This axle carries one free-running front wheel of an outdoor guide robot, overhung from an aluminium block 25 mm thick whose 14 mm reamed bore is pinched shut on it. Measured outwards from the block's outer face, the wheel's two bearings (12 mm bore, 8 wide) sit at 23 to 31 and 39 to 47 mm with a loose spacer between their inner rings, which must be held endways; there is room out to 80 mm. A kerb can strike the wheel with 3 kN at 52 mm from that face, the axle must stay in the block even if the pinch slackens, it works in rain and road dirt, and 20 are needed a year.

The blow decides the steel. At the block's face, 3,000 N x 52 mm on a 14 mm section gives about 580 MPa. Quenched and tempered 42CrMo4 yields at about 750 MPa, so the axle stays straight. At the bearing shoulder the section drops to 12 mm, but the lever is only 29 mm and the stress about 510 MPa. These sums leave out the notches: if the collar's corners with the 14 mm seat and the 12 mm journal were sharp, repeated blows could soon start cracks there. Both corners therefore have a radius of 0.3 mm, the most that the bearing's own corner clears; the block's bore has a 0.5 mm chamfer, which clears it too. So small a radius still raises the stress in the corner about 2.5 times, past yield in a thin skin, so a great many full blows could yet start a crack.

Everything is round, so it is turned from bar. A 16 mm collar, 23 mm long, rests on the block at one end and on the inner bearing ring at the other, and so sets the wheel's place.

The 12 mm journal stops half a millimetre short of the outer bearing's face, so that a washer and nut on the M8 end clamp the rings and not the shaft. The thread has a relief groove at its root.

Behind the block a groove takes a circlip, which keeps the axle in if the pinch slackens. It lies outside the bent length. Zinc plating 5 µm thick keeps off rust, on the thread too, which has room for it. The seats are masked, and greased when the axle is fitted.

CAD program (build123d, mm):

```python
"""Stub axle: z runs outward along it from the middle of the wheel, and the block's outer face is at z = -42."""

from build123d import *

BOTH = (1, -1)
LEAD_IN = 0.5
OMNI_X = 117
BLOCK_X = 50
BLOCK_T = 25
CLIP_GROOVE_W = 1.1
BEARINGS = {6001: (12, 28, 8), 6904: (20, 37, 9)}
END_PLAY = 0.1
HUB_Z = (-19, 11)
STUB_D, STUB_COLLAR_D, STUB_THREAD_Z = 14, 16, (4.5, 18.5)
STUB_TAIL, STUB_GROOVE_D = 4, 13.4  # behind the block, for a circlip DIN 471
STUB_CORNER_R = 0.3  # at both ends of the collar, against cracks; the bearing's own corner clears no more


def outline(points, plane=Plane.XY):
    """A closed sketch through (u, v) or (u, v, corner radius)."""
    with BuildSketch(plane) as sketch:
        with BuildLine():
            Polyline(*[p[:2] for p in points], close=True)
        make_face()
        for u, v, radius in (p for p in points if len(p) == 3):
            fillet(sketch.vertices().sort_by_distance((u, v, 0))[0], radius)
    return sketch.sketch


def turned(profile):
    """The half section (radius, z) of a round piece."""
    return outline(profile, Plane.XZ)


JOURNAL_R = BEARINGS[6001][0] / 2
STUB_END, STUB_SHOULDER, STUB_R = BLOCK_X - STUB_TAIL - OMNI_X, BLOCK_X + BLOCK_T - OMNI_X, STUB_D / 2 - 0.01
STUB_GROOVE = (BLOCK_X - OMNI_X - END_PLAY - CLIP_GROOVE_W, BLOCK_X - OMNI_X - END_PLAY)
STUB_RELIEF = (STUB_THREAD_Z[0], STUB_THREAD_Z[0] + 2.5, 3)  # from, to, radius
STUB_INBOARD = [(STUB_R - LEAD_IN, STUB_END), (STUB_R, STUB_END + LEAD_IN), (STUB_R, STUB_SHOULDER, STUB_CORNER_R), (STUB_COLLAR_D / 2, STUB_SHOULDER)]
STUB_OUTBOARD = [(STUB_COLLAR_D / 2, HUB_Z[0]), (JOURNAL_R, HUB_Z[0], STUB_CORNER_R), (JOURNAL_R, STUB_THREAD_Z[0] - LEAD_IN), (JOURNAL_R - LEAD_IN, STUB_THREAD_Z[0]),
                 (4, STUB_THREAD_Z[0]), (4, STUB_THREAD_Z[1] - 0.8), (3.2, STUB_THREAD_Z[1])]

start, end, root = STUB_RELIEF
with BuildPart() as axle:
    revolve(turned([(0, STUB_END), *STUB_INBOARD, *STUB_OUTBOARD, (0, STUB_THREAD_Z[1])]), Axis.Z)
    revolve(turned([(root, start), (root + 2, start), (root + 2, end), (root, end)]), Axis.Z, mode=Mode.SUBTRACT)
    revolve(turned([(r, z) for r, way in zip((STUB_GROOVE_D / 2, STUB_D), BOTH) for z in STUB_GROOVE[::way]]), Axis.Z, mode=Mode.SUBTRACT)

result = axle.part
```
